A ball joint's stud hangs out of the open end of its housing. This part closes that end and carries the ball. Heights are from the ball's centre, with the stud pointing down.

1. Housing: a 35.0 mm seat with a stop at 3 mm. Below -3.5 mm, a 2.2 mm steel lip will be rolled inward over the part through 60 degrees, at an inner radius of 4 mm.
2. Ball: hardened, 26.94 mm. It is put in first, from below, and a spring presses it down.
3. Stud: neck 14.5 mm, narrowest at -12.7, with 2.5 mm rounds above and below. A 20 mm shoulder further down must pass through.
4. Tilt at least 22 degrees every way, where the part also acts as the stop.
5. 6.7 kN sideways, 2 kN pull in service, 25 kN pull without letting go.
6. Greased once, for life.
7. 20,000 a year.

Retaining and bearing are one job here, and 25 kN on a narrow seat rules out plastic. The ring is 100Cr6, turned from tube, hardened, and ground on seat and outside.

**Seat.** It is a 27 mm sphere below the ball's centre and a plain cylinder above, so the ball enters from the top and a grinding wheel can reach in. Sideways, 6.7 kN on about 160 mm², before the grooves, is 42 MPa.

**Mouth.** A 25 degree cone, rounded at 2.5 mm, leaves a throat of 23.4 mm. That holds the ball, passes the 20 mm shoulder, and nests in the neck's round at full tilt instead of striking it with an edge.

**Outside.** At 35.05 mm it presses into the housing, helped by a lead-in. The back has a 4 mm round and a 60 degree slope, so it is the form that the lip is rolled on.

Three milled grooves, 0.4 mm deep at their shallowest, bring grease to the seat.

The model, in OpenSCAD:

```openscad
// Bearing ring.

$fn = 96;

SEAT_D = 27;
PLAY = 0.06;  // comes off the ball; pressing the ring in takes 0.02 of it
TILT = 25;  // each way
NECK_D = 14.5;
NECK_R = 2.5;
RING_D = 35;
RING_TOP = 3;
LIP_Z = -3.5;
// inner radius and angle once rolled
LIP_R = 4;
LIP_ANGLE = 60;
// the ring's interference, lead-in and lower face
RING_FIT = 0.05;
RING_LEAD = 1;
MOUTH_Z = -8.6;
// grease grooves
GREASE_D = 3.175;
GREASE_DEPTH = 0.4;
RING_GROOVES = 3;
GROOVE_SLANT = 16;
EDGE = 0.5;
HEEL_Z = LIP_Z - LIP_R * tan(LIP_ANGLE / 2);
GREASE_R = (SEAT_D - GREASE_D) / 2 + GREASE_DEPTH;

// The cone that the neck lies on at full tilt.
function mouth_radius(z) = ((NECK_D + PLAY) / 2 - z * sin(TILT)) / cos(TILT);

// Points of an arc from angle a to angle b; first = 1 leaves out the start point.
function arc(centre, r, a, b, first = 0) =
    let (n = ceil(abs(b - a) * $fn / 360))
    [for (i = [first : n]) centre + r * [cos(a + (b - a) * i / n), sin(a + (b - a) * i / n)]];

outer = (RING_D + RING_FIT) / 2;
nose = outer - (HEEL_Z - MOUTH_Z) * tan(LIP_ANGLE);

// centre of the round between the mouth and the seat, in polar coordinates
round_dist = SEAT_D / 2 + NECK_R;
round_angle = TILT - acos(((NECK_D + PLAY) / 2 + NECK_R) / round_dist);

module section() {
    polygon(concat(
        [[mouth_radius(MOUTH_Z), MOUTH_Z]],
        // the seat runs out in a round that the neck nests on
        arc(round_dist * [cos(round_angle), sin(round_angle)], NECK_R, 180 + TILT, 180 + round_angle),
        arc([0, 0], SEAT_D / 2, round_angle, 0, first = 1),
        [
            [SEAT_D / 2, RING_TOP],
            [outer - EDGE, RING_TOP],
            [outer, RING_TOP - RING_LEAD],
        ],
        arc([outer - LIP_R, LIP_Z], LIP_R, 0, -LIP_ANGLE),
        [[nose, MOUTH_Z]]
    ));
}

module groove() {
    rotate([0, GROOVE_SLANT, 0])
        translate([GREASE_R, 0, 0])
            cylinder(d = GREASE_D, h = SEAT_D, center = true);
}

module ring() {
    difference() {
        rotate_extrude() section();
        for (i = [0 : RING_GROOVES - 1])
            rotate([0, 0, i * 360 / RING_GROOVES]) groove();
    }
}

ring();
```
